One finger, pressing left with less than 10 N, must free the closed handle of a drive tray, and the handle must lock again by itself when shut. The latch turns on a post of the handle, 4.7 mm thick at its root above and 4.5 mm at its lower end, in a space 9.7 mm high. Measured from that post, the fixed keeper's rear right-hand edge is 1.1 mm to the right and 11 mm behind; the finger reaches a point 15 mm to the right and 9 mm in front. A coil spring, 4 mm in diameter, pushes right with 3.6 N at rest and 7.4 N when pressed, on a line 9.3 mm in front of the post, and is already in place when the latch is pushed on from below. The handle allows 10 degrees of turn. It is used dry, for 300 swaps; 200,000 a year, and HB is enough for fire.

Acetal slides dry on the post and the keeper, and HB is allowed here. The latch is one outline, 9.2 mm high, moulded along its pivot, with the bore cored.

A round knob sits where the finger arrives, on an arm 2.4 mm thick. The spring's 3.6 N becomes 3.6 x 9.3 / 9 = 3.7 N at the knob; pressed, 7.4 N becomes 6 N, as the knob swings out to 11.5 mm in front.

Behind the post an arm ends in a hook that catches 1.5 mm round the keeper. Ten degrees moves it 11.4 x sin 10° = 2 mm, so it clears by 0.5 mm. Its rear side is a ramp: shutting the handle pushes the hook aside, and the square face then drops in behind the keeper.

The tail that bears on the spring has a sloping upper edge, which compresses the spring as the latch goes on. A shelf below then keeps the spring in place.

CAD program (CadQuery, mm):

```python
"""Latch. The post's axis stands at x = 9.5, y = -24; x runs to the right, y to the rear and z up, with the latch's underside at z = 10.5."""

from math import radians, tan
import cadquery as cq

DRAFT = 0.6
SPLIT = -13  # the keeper's rear edge
KEEPER = (4, 10.4)
LATCH_AT = (9.5, -24)
LATCH_Z = (10.5, 19.7)
LATCH_R = 3.8
POST_D = 4.7
POST_DRAFT = 0.1
POST_PLAY = 0.2
KNOB, KNOB_R, TRIGGER_Y, TAIL_X, TAIL_Y = (24.5, -33), 2.1, (-34.2, -31.8), (8.2, 10.8), -38.7
CATCH_Y, CATCH = SPLIT + 0.4, 1.3
ARM_X, BARB_X = KEEPER[1] + 0.3, KEEPER[1] - CATCH
LATCH = [(TAIL_X[0], LATCH_AT[1]), (TAIL_X[0], TAIL_Y, 0.5), (TAIL_X[1], TAIL_Y, 0.5), (TAIL_X[1], TRIGGER_Y[0], 0.5),  # tail
         (KNOB[0], TRIGGER_Y[0]), (KNOB[0], TRIGGER_Y[1]), (TAIL_X[1], TRIGGER_Y[1], 1.5), (TAIL_X[1], LATCH_AT[1]),  # trigger
         (ARM_X + 2.2, LATCH_AT[1]), (ARM_X + 2.2, CATCH_Y + 3.4, 1), (ARM_X + 0.1, CATCH_Y + 3.4), (BARB_X, CATCH_Y + 0.8), (BARB_X, CATCH_Y), (ARM_X, CATCH_Y), (ARM_X, LATCH_AT[1] + 1)]  # hook
COIL_Y = -33.3
COIL_Z = 14
COIL_D = 4
COIL_SEAT = -0.8
COIL_FREE = 10.5
NEST_W = 4.5


def rounded(points):
    """A polygon; a point's third number rounds that corner."""
    corners = [p[:2] for p in points]
    shape = cq.Sketch().polygon(corners + corners[:1])
    for x, y, *radius in points:
        if radius:
            shape = shape.reset().vertices(cq.selectors.NearestToPointSelector((x, y, 0))).fillet(radius[0])
    return shape.reset()


(bottom, top), coil_top = LATCH_Z, COIL_Z + COIL_D / 2
height = top - bottom

latch = (
    cq.Workplane("XY", origin=(0, 0, bottom))
    .placeSketch(rounded(LATCH))
    .extrude(height, taper=DRAFT)
)
for centre, radius in ((LATCH_AT, LATCH_R), (KNOB, KNOB_R)):
    latch = latch.union(
        cq.Workplane(obj=cq.Solid.makeCone(radius, radius - height * tan(radians(DRAFT)), height, cq.Vector(*centre, bottom)))
    )

# a ramp compresses the spring as the latch goes on, and a shelf then keeps it in its nest
ramp = (
    cq.Workplane("XZ", origin=(0, COIL_Y + NEST_W / 2, 0))
    .polyline([(TAIL_X[0], coil_top), (COIL_SEAT + COIL_FREE + 0.1, top), (TAIL_X[0], top)])
    .close()
    .extrude(-TAIL_Y)
)
shelf_x = (COIL_SEAT + 3, LATCH_AT[0])
shelf = (
    cq.Workplane("XY", origin=(0, 0, bottom))
    .moveTo(sum(shelf_x) / 2, COIL_Y)
    .rect(shelf_x[1] - shelf_x[0], COIL_D)
    .extrude(COIL_Z - COIL_D / 2 - 0.1 - bottom, taper=DRAFT)
)
bore_r = (POST_D + POST_PLAY) / 2
bore = cq.Workplane(obj=cq.Solid.makeCone(bore_r - POST_DRAFT, bore_r, height, cq.Vector(*LATCH_AT, bottom)))

result = latch.cut(ramp).union(shelf).cut(bore)
```
